This hollow gear takes the drive from an idler into a tube along a robot's forearm. Datum: the front face of the motor plate; z forward, mm.

A double-row bearing, 30 x 55 x 19, sits in the plate from z −19 to 0 and alone carries the gear. The idler has 77 teeth, module 1.5, 20°, 14 wide from z 7, with its axis 87.75 away. The drive tube starts at z 55 with a hexagonal socket, 22 across flats and 25 deep, whose mouth is coned from 26 to 22 over the first 2 mm; it is pushed on blind and floats. From z 29 forwards, everything must pass a bore of 48.

A 12 mm shaft runs right through at another speed, and needs a needle bearing, 12 x 16 x 10, at the rear end. Peak torque is 20 N m, reversing, at 2,600 rpm in grease. Twenty a year.

Centre distance fixes the teeth: 2 x 87.75 / 1.5 − 77 = 40. I make gear, journal and coupling end in one piece of 16MnCr5, which saves a joint between them.

From the rear, a ground 30.01 mm journal presses into the bearing's inner ring, and a 37 mm shoulder meets the ring at z 0. The teeth follow at z 7 to 21. Then a 36 mm neck passes the 48 mm bore with 6 mm to spare all round.

The front ends in a hexagon of 21.97 mm across flats, 0.03 under its socket, so the tube slides on and floats. Its tip is chamfered at the corners only, to 23 mm; the cone in the socket's mouth guides the flats in. Teeth and hexagon are case-hardened, since both see reversing load.

The 13 mm bore clears the inner shaft by 0.5 mm. At the rear it opens to 16 mm, ground, for the needle bearing.

CAD program (CadQuery, mm):

```python
"""Gear 5. The motor plate's front face, the brief's datum, lies at z = -175 here; z runs forward."""

import math
import cadquery as cq

K5 = 0.01
QUENCHED_BACKLASH = 0.05
BALL_30 = (30, 55, 19, "sealed double-row angular ball bearing 3006 C3")
NEEDLE = (12, 16, 10)
GEAR_5 = (1.5, 40, 77, 26)
ELBOW_BACK = -175
GEAR_5_X = (-168, -154)
HEX = 22
HEX_LONG = 25
DRIVE_TUBE_X = (-120, 761)
HEX_PLAY = 0.03


def half_section(points):
    """Points (diameter, z), or (diameter, z, chamfer), as a closed outline of (radius, z)."""
    plain, out = [cq.Vector(p[0] / 2, p[1]) for p in points], []
    for k, p in enumerate(points):
        near = (plain[k - 1], plain[(k + 1) % len(plain)])
        out += [plain[k] + (q - plain[k]).normalized() * p[2] for q in near] if len(p) > 2 else [plain[k]]
    return [(v.x, v.y) for v in out]


def turned(points):
    return cq.Workplane("XZ").polyline(half_section(points)).close().revolve(360, (0, 0, 0), (0, 1, 0))


def ring(bore, outside, low, high):
    return turned([(bore, low), (outside, low), (outside, high), (bore, high)])


def involute_flank(module, teeth, backlash):
    """(radius, half the tooth's angle) from root to tip, 20 degrees."""
    pitch, alpha = module * teeth / 2, math.radians(20)
    base, root = pitch * math.cos(alpha), pitch - 1.25 * module
    unwound = lambda a: math.tan(a) - a
    half = lambda r: math.pi / 2 / teeth - backlash / 2 / pitch + unwound(alpha) - unwound(math.acos(min(base / r, 1)))
    start = max(base, root + 0.3 * module)
    return [(root, half(start) + 0.22 * module / root), *((r, half(r)) for r in (start, (start + pitch + module) / 2, pitch + module))]


def gear_outline(plane, module, teeth, backlash):
    """A spur gear with one tooth on +x."""
    flank, step = involute_flank(module, teeth, backlash * module), 2 * math.pi / teeth
    point = lambda k, i, way: (flank[i][0] * math.cos(k * step + way * flank[i][1]), flank[i][0] * math.sin(k * step + way * flank[i][1]))
    outline = plane.moveTo(*point(0, 0, -1))
    for k in range(teeth):
        if k:
            outline = outline.lineTo(*point(k, 0, -1))
        outline = (
            outline.lineTo(*point(k, 1, -1))
            .threePointArc(point(k, 2, -1), point(k, 3, -1))
            .lineTo(*point(k, 3, 1))
            .threePointArc(point(k, 2, 1), point(k, 1, 1))
            .lineTo(*point(k, 0, 1))
        )
    return outline.close()


def cut_teeth(body, module, teeth, low, high, backlash=QUENCHED_BACKLASH):
    """Puts a toothed rim in the place of the blank's."""
    rim = module * (teeth - 3)
    bored = cq.Workplane("XY", origin=(0, 0, low)).circle(rim / 2)
    toothed = gear_outline(bored, module, teeth, backlash).extrude(high - low)
    return body.cut(ring(rim, module * (teeth + 4), low, high)).union(toothed)


GEAR_5_BLANK = [(NEEDLE[1], ELBOW_BACK - BALL_30[2], 0.5), (BALL_30[0] + K5, ELBOW_BACK - BALL_30[2], 1), (BALL_30[0] + K5, ELBOW_BACK), (37, ELBOW_BACK), (37, GEAR_5_X[0]),
                (GEAR_5[0] * (GEAR_5[1] + 2), GEAR_5_X[0]), (GEAR_5[0] * (GEAR_5[1] + 2), GEAR_5_X[1]), (36, GEAR_5_X[1]), (36, DRIVE_TUBE_X[0] - 0.3),
                (25, DRIVE_TUBE_X[0] - 0.3), (25, DRIVE_TUBE_X[0] + HEX_LONG - 3, 1), (13, DRIVE_TUBE_X[0] + HEX_LONG - 3, 2.5), (13, ELBOW_BACK - BALL_30[2] + NEEDLE[2]), (NEEDLE[1], ELBOW_BACK - BALL_30[2] + NEEDLE[2])]


def hexagon_end(body, low, high):
    across_corners = (HEX - HEX_PLAY) / math.cos(math.pi / 6)
    hexagon = cq.Workplane("XY", origin=(0, 0, low)).polygon(6, across_corners).extrude(high - low)
    chips = cq.Workplane("XY", origin=(0, 0, low)).circle(27 / 2).extrude(high - low).cut(hexagon)
    return body.cut(chips)


gear = turned(GEAR_5_BLANK)
gear = hexagon_end(gear, DRIVE_TUBE_X[0] - 0.3, DRIVE_TUBE_X[0] + HEX_LONG)
gear = cut_teeth(gear, *GEAR_5[:2], *GEAR_5_X)

result = gear
```
